A drain flap hangs on a bolt behind the square neck of a grit hopper. Two equal lugs on the neck carry the bolt and must also stop the flap when it is open. Places are from the bolt's axis, seen from the side.

- Neck: flat steel face 15 in front; it reaches from 3.4 below the axis to 33 above
- Rubber pad on the flap: reaches 4 behind the neck's face, with its top 2 below the axis
- Flap: 3 thick and 114 wide. Shut, its upper face lies 8 below the axis and its rear edge 5 behind. It swings down 90° and must stop there
- Bolt: M6 x 55, with a lock nut 7 high; the flap's hinge sleeve between the lugs is 40 long
- The latched flap pulls the bolt down with 185 N, shared by both lugs
- Number: 300 a year
- Gritty surroundings

One flat plate can be both bearing and stop, so each lug is laser cut from 3 mm S235 and welded edge-on to the neck. The same piece serves left and right.

The root is 22 high and starts level with the axis, 2 above the pad. Around the bolt the plate ends in a nose 7 below the axis, which leaves 1 over the shut flap. The hole is 6.4 for the M6 bolt.

The stop is an overhang at the rear. When the flap has turned 90°, its rear edge stands 8 to 11 behind the axis and 5 above it. The overhang's underside is at just that height and reaches back to 13, so the edge comes up square against it.

Each lug carries 93 N at 15 from the neck: 93 x 15 / 242 mm³ = 5.8 MPa at the root. Two lugs and the sleeve with its play take 47 of the bolt, which leaves room for the nut.

The model, in build123d:

```python
"""Flap lug."""

from math import radians, sin, tan
from build123d import *

THICK = 3
NECK = 70
FLAP_L = 110
FLAP_PIN_Y = 50


def outline(corners):
    """A face through corners (u, v), or (u, v, radius) where one is rounded."""
    if sum(a[0] * b[1] - b[0] * a[1] for a, b in zip(corners, corners[1:] + corners[:1])) < 0:
        corners = corners[::-1]
    points, turns, edges = [Vector(c[:2]) for c in corners], [], []
    for k, (p, corner) in enumerate(zip(points, corners)):
        a, b = ((q - p).normalized() for q in (points[k - 1], points[(k + 1) % len(points)]))
        r, half = corner[2] if len(corner) > 2 else 0, radians(a.get_angle(b)) / 2
        turns.append([p + a * (r / tan(half)), p + (a + b).normalized() * (r / sin(half) - r), p + b * (r / tan(half))] if r else [p])
    for turn, following in zip(turns, turns[1:] + turns[:1]):
        if len(turn) == 3:
            edges.append(Edge.make_three_point_arc(*turn))
        if (following[0] - turn[-1]).length > 1e-6:
            edges.append(Edge.make_line(turn[-1], following[0]))
    return Face(Wire(edges))


def pad(face, height, plane=Plane.XY, spots=((0, 0),), mode=Mode.ADD, both=False):
    """Extrudes a sketch from a plane, once at each spot."""
    extrude([face.moved(plane.location * Pos(*spot)) for spot in spots], amount=height, both=both, mode=mode)


root, stop = NECK / 2 - FLAP_PIN_Y, FLAP_L / 2 - FLAP_PIN_Y
with BuildPart() as p:
    pad(outline([(root, 0), (-7, 0), (-7, -7, 6), (7, -7, 7), (7, stop), (13, stop), (13, stop + 7), (root, 22)]), THICK)
    Hole(6.4 / 2)

result = p.part
```
